On a toy's remote the thumb rests on a cap at the top of each control lever. The lever rocks in one direction about a pivot, which is the datum: 8 degrees each way to its switch and 10.5 degrees to its stop. It ends in a square stem of 3.55 mm whose top is 12 mm above the pivot. The stem comes up through a slot of 6.7 x 4.4 mm in a round collar of the case, 23 mm across, whose top is 8.2 mm above the pivot. The cap goes on from outside after the case has been closed, must not touch the collar at any angle, and should hide the slot. A child's thumb pushes it sideways with about 1 N and should feel which way it rocks. Remotes have two such levers, so 200,000 caps are made a year.

A cap of 20 mm covers the slot at every angle. Its rim sits 10.5 mm above the pivot. At the stop the low edge comes down to 10.5 cos 10.5° - 10 sin 10.5° = 8.5 mm, which clears the collar by 0.3 mm.

The top is dished by 0.9 mm so that the thumb doesn't slip off. A groove of 11 x 2.6 mm in the dish runs the way that the lever rocks, so it can be felt as well as seen.

Underneath, a square socket of 3.65 mm fits over the stem and bottoms on its end. Being square, it lines the groove up without a jig, but the cap can go on a quarter turn wrong, which has to be checked by eye. Glue holds it. The rest is hollow, with a skirt of 1.4 mm, so the visible top cools fairly evenly. The socket's walls are too thick for it, though: they meet the top of 1.5 mm with 1.2 mm, or 80%, and under the groove, where the top is only 1.25 mm, that is 96%. About 60% is the usual limit, so they can leave a faint sink mark in the dish and the groove. Before the mould is made, the socket's outside should shrink from 6 to 5.1 mm, which leaves walls of 0.76 mm, or 61% under the groove.

Injection-moulded ABS suits the shape: the hollow and the socket face down, the dish and the groove face up, and the mould simply opens.

CAD program (FreeCAD, mm):

```python
"""Stick cap. z is up, and the lever's pivot lies at z = 7.2."""

import math
import FreeCAD as App
import Part
from FreeCAD import Vector

STICK_CAP_D = 20
STICK_CAP_Z = (17.7, 21.6)
STEM = 3.6
STEM_TOP = 19.2
STICK_BAR = 11, 2.6  # sunk in the cap, along the way that it rocks


def tan(degrees):
    return math.tan(math.radians(degrees))


def outline(at, size, radius, z):
    """A rectangle at height z, with rounded corners."""
    x, y = size[0] / 2 - radius, size[1] / 2 - radius
    centres = [Vector(at[0] + i * x, at[1] + j * y, z) for i, j in ((1, 1), (-1, 1), (-1, -1), (1, -1))]
    if not radius:
        return Part.makePolygon(centres + centres[:1])
    arcs = [Part.makeCircle(radius, c, Vector(0, 0, 1), 90 * n, 90 * n + 90) for n, c in enumerate(centres)]
    edges = []
    for arc, following in zip(arcs, arcs[1:] + arcs[:1]):
        start = arc.valueAt(arc.LastParameter)
        end = following.valueAt(following.FirstParameter)
        edges += [arc, Part.makeLine(start, end)]
    return Part.Wire(edges)


def tapered(levels, at, size, radius, grow):
    """A block between two levels, with rounded corners, larger by grow all round at the second."""
    wires = []
    for z, more in zip(levels, (0, grow)):
        wires.append(outline(at, (size[0] + 2 * more, size[1] + 2 * more), radius + more if radius else 0, z))
    return Part.makeLoft(wires, True, True)


def block(at, size, tip, root, radius=0, draft=0.8):
    """A block along z: size (x, y) at its tip, widening toward its root."""
    return tapered((tip, root), at, size, radius, abs(root - tip) * tan(draft))


foot, top = STICK_CAP_Z
r = STICK_CAP_D / 2

# the rim's outer corner, rounded by 1.2
rim = 1.2
lean = math.atan(0.1 / (top - foot))
half_turn = (math.pi / 2 - lean) / 2
setback = rim * math.tan(half_turn)
rim_x = r - 0.1 - setback
rim_low = Vector(r - 0.1 + setback * math.sin(lean), 0, top - setback * math.cos(lean))
rim_mid = Vector(rim_x + rim * math.sin(half_turn), 0, top - rim + rim * math.cos(half_turn))
rim_high = Vector(rim_x, 0, top)

# dished for the thumb
half_angle = math.atan(0.9 / (r - 2))
dish_r = (r - 2) / math.sin(2 * half_angle)
dish_low = Vector(0, 0, top - 0.9)
dish_mid = Vector(dish_r * math.sin(half_angle), 0, top - 0.9 + dish_r * (1 - math.cos(half_angle)))
dish_high = Vector(r - 2, 0, top)

points = [
    dish_low,
    Vector(0, 0, STEM_TOP),
    Vector(3.6, 0, STEM_TOP),
    Vector(r - 1.5, 0, top - 1.7),
    Vector(r - 1.4, 0, foot),
    Vector(r, 0, foot),
    rim_low,
]
edges = [Part.makeLine(a, b) for a, b in zip(points, points[1:])]
edges.append(Part.Arc(rim_low, rim_mid, rim_high).toShape())
edges.append(Part.makeLine(rim_high, dish_high))
edges.append(Part.Arc(dish_high, dish_mid, dish_low).toShape())
profile = Part.Face(Part.Wire(edges))

cap = profile.revolve(Vector(0, 0, 0), Vector(0, 0, 1), 360)
cap = cap.cut(block((0, 0), STICK_BAR, top - 1.15, top, 0.6))
cap = cap.fuse(block((0, 0), (STEM + 2.4, STEM + 2.4), foot - 0.9, STEM_TOP + 0.5, 0.8)).removeSplitter()
cap = cap.cut(block((0, 0), (STEM + 0.05, STEM + 0.05), STEM_TOP, foot - 1))

result = cap
Part.show(result)
```
